Fingers pull this lever toward a fixed grip to drive the 96 pistons of a manual pipetting head. From its pivot axis, with y rearward: the grip is 20 mm thick and 105 mm long, starts at y −42, z 37.5 and leans 14° forward. At rest the lever's tail holds a link, 4 mm thick, on a 3.96 mm pin at y 47.2, z −9.2; the pin has 12.6 mm between head and clip. The lever swings 22° forward. The pivot is a 6 mm pin that must turn with the lever in two flanged bushes, 23.2 mm between flanges, and come out for service. The tail passes an 18 mm wide gap, in front of a wall at y 54. The pull is up to 100 N, 100 mm above the pivot. One per instrument, 300 a year.

The blade leans 6° rearward at rest. After its 22° swing it stands 16° forward, nearly parallel to the grip, so the hand closes evenly. It is 160 mm long to serve all the fingers, and 23 mm wide, which leaves 0.1 mm to each bush flange. Left square, its two long rear edges would cut into the fingers at a 100 N pull, so both are rounded to 1.5 mm. The rounding runs on over the top and into the root of the tail.

A 100 N pull bends the blade most just above the pivot. There it is 8.7 mm thick and sees about 26 MPa, so 6061-T6 does; it thins to 6 mm at the top. The same pull puts 100 x 100 / 47.2 = 212 N on the link.

The tail narrows to 12.4 mm, for the gap and the link pin's length. It is forked with a 4.4 mm slot, so the link is held from both sides. Its end sweeps to 53.7 mm from the pivot, which leaves 0.3 mm to the wall behind.

The pivot pin slides into a 6.02 mm bore. An M4 set screw from below clamps it, so it turns in the bushes and still comes out with a hex key. The lever is milled from both sides, where a corner-rounding cutter also follows the long rear edges, then from the rear for the slot and the blade's top corners and top edge, and drilled and tapped from below for the set screw. It is anodised black with the pivot bore plugged: a 0.015 mm coat would narrow the bore to about 6.005 mm, and the m6 pin, 6.004 to 6.012 mm, could bind.

The model, in CadQuery:

```python
"""Pipetting lever. About its pivot, the blade along z."""

from math import cos, radians, sin, sqrt
import cadquery as cq

STROKE, BLOW_OUT = 15.9, 2.5  # 200 microlitres, and 31 more
ROCKER_Y = -33
ROCKER_R = 35
HALF = (STROKE + BLOW_OUT) / 2
ROCKER_REACH = sqrt(ROCKER_R**2 - HALF**2)
FORK_W = 12.4
FORK_GAP = 4.4
LINK_Y = ROCKER_Y - ROCKER_REACH
LEVER_Y = -114
LEVER_LEAN = 6
LEVER_L = 160
LEVER_W = 23
LEVER_TIP_R = 4
LEVER_EDGE_R = 1.5  # where the fingers pull
TAIL = cq.Vector(0, LINK_Y - LEVER_Y, -HALF)
PRESS = 0.02  # the pivot bore is reamed this much over 6 mm, so that an m6 dowel slides in
SIDES = (-1, 1)


def outline(*corners):
    """The lever's side view, extruded to its width; a third number rounds that corner."""
    body = (
        cq.Workplane("YZ")
        .polyline([corner[:2] for corner in corners])
        .close()
        .extrude(LEVER_W / 2, both=True)
    )
    for y, z, radius in (corner for corner in corners if len(corner) == 3):
        body = body.edges(cq.selectors.NearestToPointSelector((0, y, z))).fillet(radius)
    return body


lean = radians(LEVER_LEAN)
tail_y = TAIL.y * cos(lean) - TAIL.z * sin(lean)
tail_z = TAIL.y * sin(lean) + TAIL.z * cos(lean)

part = outline(
    (-4, LEVER_L),
    (-4, 24, 20),
    (-8, 8, 10),
    (-8, -8, 7.9),
    (tail_y + 5.5, tail_z - 5.5, 5),
    (tail_y + 5.5, tail_z + 5.5, 5),
    (5, 9, 9),
    (2, LEVER_L),
)
part = part.edges("|Y and >Z").fillet(LEVER_TIP_R)

# the fork
part = part.cut(
    cq.Workplane("XY")
    .pushPoints([(s * (FORK_W / 2 + 5), 45) for s in SIDES])
    .box(10, 50, 40)
)
part = part.cut(cq.Workplane("XY", origin=(0, tail_y + 2, 0)).box(FORK_GAP, 18, 40))

# the blade's long rear edges; the rounding runs on over the top, and ends where the tail narrows
part = part.edges(
    cq.selectors.BoxSelector((-LEVER_W, 0, 50), (LEVER_W, 10, 110))
).fillet(LEVER_EDGE_R)

# the pivot, its set screw and the link's pin
part = part.cut(cq.Workplane("YZ").circle((6 + PRESS) / 2).extrude(LEVER_W / 2, both=True))
part = part.cut(cq.Workplane("XY", origin=(0, 0, -9)).circle(4 / 2).extrude(9))
part = part.cut(
    cq.Workplane("YZ")
    .center(tail_y, tail_z)
    .circle(4 / 2)
    .extrude(FORK_W / 2, both=True)
)

result = part
```
